Between gearbox and wheel of a toy-sized robot car sits one part that passes on the torque in both directions without play. Distances run outward from the gearbox face.

- Shaft: plastic, 5.4 mm across with two flats 3.7 mm apart. It ends at 9 mm; the flats begin at 1 mm.
- Wheel hub: hexagonal socket, 6.98 mm across flats at its mouth, narrowing inward by 0.6° a side, and 5.5 mm deep, with its mouth at 12.2 mm. The hub must seat squarely there.
- A 2.5 mm screw runs along the axis from the wheel into the shaft's end and clamps everything.
- The gearbox face doesn't turn; it has a pip whose near edge is 9 mm from the axis.
- Torque up to 0.078 N m, when a child holds the wheel.
- Moulds open straight. 12,000 a year.

I mould it in ABS, parted at the shoulder where the round body meets the hexagon, so both ends draw straight.

The body starts 1.2 mm off the gearbox, to clear the face that stands still, and is 11 mm long, which puts the shoulder at 12.2 mm. At 9.5 mm across it stays well inside the pip. The hexagon is 5.2 mm long, 0.3 mm short of the hub's socket, so the hub seats on the shoulder and not on the hexagon's end.

Play would work the screw loose. The shaft socket therefore narrows with its mould draft, from a free fit at the mouth to 0.09 mm tight at its floor, 7.8 mm in, and the screw pulls it home. Only the last 4.3 mm of the shaft are gripped, and a 1.8 mm groove down the middle of each of the socket's flats bears nothing. At 0.078 N m the flats therefore press with about 8 MPa at their edges, a fifth of what ABS bears. A chamfer leads the shaft in, and a 2.8 mm bore lets the screw pass.

The model, in CadQuery:

```python
"""Coupling."""

from math import cos, radians, sqrt, tan
import cadquery as cq

DRAFT, LEAD_IN = 0.6, 0.3
PLAY = 0.2
GRIP = 0.09
WHEEL_Y = 83
BRACKET_Y = 36.5
BRACKET_T = 5
BOX_W = 18.6
BOX_Y = BRACKET_Y + BRACKET_T / 2 + BOX_W / 2
SHAFT_D = 5.4
SHAFT_FLATS = 3.7
SHAFT_L = 36.6
HEX_FLATS = 7
HEX_DEPTH = 5.5
HEX_BOSS_Z = 13.2
AXLE_CLEAR = 2.8
COUPLING_D, COUPLING_GAP, COUPLING_KEY = 9.5, 1.2, 1.8


def cored(diameter, narrow, wide):
    """A moulded hole on the z axis: that diameter at height narrow, and opening with the draft toward height wide."""
    depth = abs(wide - narrow)
    return cq.Workplane(obj=cq.Solid.makeCone(
        diameter / 2, diameter / 2 + depth * tan(radians(DRAFT)), depth,
        cq.Vector(0, 0, narrow), cq.Vector(0, 0, wide - narrow),
    ))


def shaft_section(play, z=0):
    """The double flat of the TT output shaft."""
    r = (SHAFT_D + play) / 2
    y = (SHAFT_FLATS + play) / 2
    x = sqrt(r**2 - y**2)
    return (
        cq.Workplane("XY", origin=(0, 0, z))
        .moveTo(-x, -y)
        .lineTo(x, -y)
        .threePointArc((r, 0), (x, y))
        .lineTo(-x, y)
        .threePointArc((-r, 0), (-x, -y))
        .close()
    )


COUPLING_Z = BOX_W / 2 + COUPLING_GAP  # from the middle of the gearbox
COUPLING_L = WHEEL_Y - BOX_Y - HEX_BOSS_Z - COUPLING_Z
SOCKET_DEPTH = SHAFT_L / 2 - COUPLING_Z


def make_coupling():
    """The socket wedges on the TT shaft, so no play works on the axle screw; the hexagon is a light push fit in the wheel hub, clamped at its shoulder. z = 0 is the end toward the gearbox, 1.2 mm off its face, and z runs outward"""
    body = (
        cq.Workplane(obj=cq.Solid.makeCone(COUPLING_D / 2 - 0.15, COUPLING_D / 2, COUPLING_L))
        .faces("<Z").edges().chamfer(0.4)
    )
    hexagon = (
        cq.Workplane("XY", origin=(0, 0, COUPLING_L))
        .polygon(6, HEX_FLATS / cos(radians(30)))
        .extrude(HEX_DEPTH - 0.3, taper=DRAFT)
        .faces(">Z").edges().chamfer(0.4)
    )
    socket = shaft_section(2 * SOCKET_DEPTH * tan(radians(DRAFT)) - GRIP).extrude(SOCKET_DEPTH, taper=DRAFT)
    lead_in = cq.Workplane(obj=cq.Solid.makeLoft(
        [shaft_section(2 * (LEAD_IN - z), z).val() for z in (0, 2 * LEAD_IN)], True
    ))
    key = cq.Workplane("XY").rect(COUPLING_KEY, SHAFT_D + PLAY).extrude(SOCKET_DEPTH, taper=DRAFT)
    return (
        body.union(hexagon)
        .cut(socket)
        .cut(lead_in)
        .cut(key)
        .cut(cored(AXLE_CLEAR, SOCKET_DEPTH, COUPLING_L + HEX_DEPTH))
    )


result = make_coupling()
```
